Background: a plug-in power supply must click into its bay and come free with one finger. In mm: x from the case's left, y back from the face, z from the underside.
- The case's right wall spans x 94.2 to 95. It has 3 mm rivets at y 68, z 10.3 and 28.3, and two windows, y 13.5 to 37.4, z 3.5 to 13.1 and 25.5 to 35.1.
- The bay has matching windows, 4.5 deep, with front edges at y 13.5. Its front edge must push the latch in as the module enters.
- Latched, it holds against an 80 N pull.
- The face has a notch from x 86.8 to the wall, z 12 to 27, for the way out to a finger tab held at x 90.5, z 19.3, between y −7.5 and −19. The notch's left edge ends the travel, by which point the latch must be clear of the bay.
- Finger force: 15 N at most.
- Make 60,000 a year.

One piece can be spring, catch and lever, so I cut it from 0.5 mm stainless 301 strip and form it on a multi-slide. All bends have a 2 mm inside radius, four thicknesses, which hard strip needs.

The leaf is 30 mm wide and lies against the wall. Its two outer fingers, 8 mm wide, curl back into 12° ramps that stand 3.7 mm out of the case. The bay's edge rides up the slopes; the round front ends, at y 14, then block the way out. Under 80 N each curl takes 40 N, 2.25 mm off the leaf, which makes 270 MPa in the finger.

The 12 mm stem passes the notch and cranks inward to the tab, where a 3 mm hole keys the plastic. It can move 6.9 mm at the face, which draws the ramps in by about 4.1, enough to clear. As a plain cantilever 68 mm long the leaf needs 3EIδ/L³, about 4 N, and leaves room for a preload.

A leaf formed flat, as it sits on the wall, would not press its ramps outward. So the program draws the free leaf, kinked 11° toward the wall at y 42. At the face that is 42 tan 11°, or 8.2 mm, and on fitting the wall presses it back nearly flat. By the same formula the finger then needs about 5 N to start the latch and 9 N at the end of its 6.9 mm, still under 15 N.

The part in FreeCAD (millimetres):

```python
"""Latch. A leaf whose two outer fingers curl back into ramps, and whose stem carries the tab.

Laid out with the leaf flat on the wall, then kinked to its free shape.
x and y are the case's; z 0 is the middle of the leaf, 19.3 above the case's underside.
"""

import math
import FreeCAD as App
import Part
from FreeCAD import Vector

W = 95
T = 0.8  # sheet
GAP = 0.2  # between edges that meet
LEAF_T, LEAF_R, LEAF_W, LEAF_Z, LEAF_END = 0.5, 2, 30, 19.3, 75  # spring strip
LEAF_X = W - T - LEAF_T / 2
STEM_W, RAMP_W, RAMP_Y, RAMP_L, RAMP_ANGLE = 12, 8, 16.5, 18.9, 12  # each ramp's tip lies on the leaf
STEM_KINK, STEM_X, STEM_TIP, STEM_HOLE = -3.1, 90.5, -16.5, 3
RIVET_Y, RIVET_ZS, RIVET_D = 68, (LEAF_Z - 9, LEAF_Z + 9), 3
FLEX_Y, LEAF_SET = 42, 11  # here the free leaf is kinked so many degrees toward the wall
TAB_REAR = -7.5
TAB_FRONT = -19

HALF = LEAF_T / 2
MITRE = HALF * math.tan(math.radians(22.5))  # the stem bends by 45 degrees, twice
STEM_BEND = STEM_KINK - (LEAF_X - STEM_X)

X_AXIS = Vector(1, 0, 0)
Z_AXIS = Vector(0, 0, 1)


def curl(radius, angle):
    """A point on the ramp's bend, about its centre."""
    a = math.radians(angle)
    return Vector(LEAF_X + HALF + LEAF_R + radius * math.cos(a), RAMP_Y + radius * math.sin(a), 0)


# stem, with the inside and outside radius of each bend
outline = [
    (LEAF_X - HALF, LEAF_END),
    (LEAF_X - HALF, STEM_KINK + MITRE),
    (STEM_X - HALF, STEM_BEND + MITRE),
    (STEM_X - HALF, STEM_TIP),
    (STEM_X + HALF, STEM_TIP),
    (STEM_X + HALF, STEM_BEND - MITRE),
    (LEAF_X + HALF, STEM_KINK - MITRE),
    (LEAF_X + HALF, LEAF_END),
]
points = [Vector(x, y, -STEM_W / 2) for x, y in outline]
stem = Part.Face(Part.makePolygon(points + points[:1])).extrude(Vector(0, 0, STEM_W))
for x, y, radius in (
    (LEAF_X - HALF, STEM_KINK + MITRE, LEAF_R),
    (LEAF_X + HALF, STEM_KINK - MITRE, LEAF_R + LEAF_T),
    (STEM_X + HALF, STEM_BEND - MITRE, LEAF_R),
    (STEM_X - HALF, STEM_BEND + MITRE, LEAF_R + LEAF_T),
):
    corner = Vector(x, y, 0)
    edge = min(stem.Edges, key=lambda e: e.CenterOfMass.distanceToPoint(corner))
    stem = stem.makeFillet(radius, [edge])

leaf = Part.makeBox(
    LEAF_T, LEAF_END - RAMP_Y - 1, LEAF_W, Vector(LEAF_X - HALF, RAMP_Y + 1, -LEAF_W / 2)
)

# finger that curls back into a ramp
MIDDLE = (RAMP_ANGLE - 180) / 2
outer = curl(LEAF_R + LEAF_T, RAMP_ANGLE)
inner = curl(LEAF_R, RAMP_ANGLE)
slope = math.radians(90 + RAMP_ANGLE)
along = Vector(RAMP_L * math.cos(slope), RAMP_L * math.sin(slope), 0)
wall_side = Vector(LEAF_X - HALF, RAMP_Y, 0)
ramp_side = Vector(LEAF_X + HALF, RAMP_Y, 0)
profile = Part.Wire([
    Part.Arc(wall_side, curl(LEAF_R + LEAF_T, MIDDLE), outer).toShape(),
    Part.makePolygon([outer, outer + along, inner + along, inner]),
    Part.Arc(inner, curl(LEAF_R, MIDDLE), ramp_side).toShape(),
    Part.makePolygon([
        ramp_side,
        Vector(LEAF_X + HALF, LEAF_END, 0),
        Vector(LEAF_X - HALF, LEAF_END, 0),
        wall_side,
    ]),
])
ramp = Part.Face(profile).extrude(Vector(0, 0, RAMP_W))

latch = leaf.multiFuse([
    stem,
    ramp.translated(Vector(0, 0, -LEAF_W / 2)),
    ramp.translated(Vector(0, 0, LEAF_W / 2 - RAMP_W)),
]).removeSplitter()

# round the corners at both ends
corners = [
    e
    for e in latch.Edges
    if abs(e.Length - LEAF_T) < 1e-5
    and min(abs(e.CenterOfMass.y - LEAF_END), abs(e.CenterOfMass.y - STEM_TIP)) < 1e-5
]
latch = latch.makeFillet(2, corners)

rivet_holes = [
    Part.makeCylinder((RIVET_D + GAP) / 2, W, Vector(0, RIVET_Y, z - LEAF_Z), X_AXIS)
    for z in RIVET_ZS
]
stem_hole = Part.makeCylinder(  # keys the tab
    STEM_HOLE / 2, W, Vector(0, (TAB_REAR + TAB_FRONT) / 2, 0), X_AXIS
)

flat = latch.cut(rivet_holes + [stem_hole])

# kink that presses the ramps outward
KINK_R = LEAF_R + HALF
SETBACK = KINK_R * math.tan(math.radians(LEAF_SET / 2))


def behind(y):
    """All the room behind a section across the leaf."""
    return Part.makeBox(W, W, W, Vector(LEAF_X - W / 2, y, -W / 2))


section = [
    Vector(LEAF_X + x, FLEX_Y + SETBACK, z)
    for x, z in (
        (-HALF, -LEAF_W / 2),
        (HALF, -LEAF_W / 2),
        (HALF, LEAF_W / 2),
        (-HALF, LEAF_W / 2),
    )
]
kink = Part.Face(Part.makePolygon(section + section[:1])).revolve(
    Vector(LEAF_X + KINK_R, FLEX_Y + SETBACK, 0), Z_AXIS, LEAF_SET
)
front = flat.cut(behind(FLEX_Y - SETBACK)).rotated(Vector(LEAF_X, FLEX_Y, 0), Z_AXIS, LEAF_SET)

result = flat.common(behind(FLEX_Y + SETBACK)).multiFuse([kink, front]).removeSplitter()
Part.show(result)
```
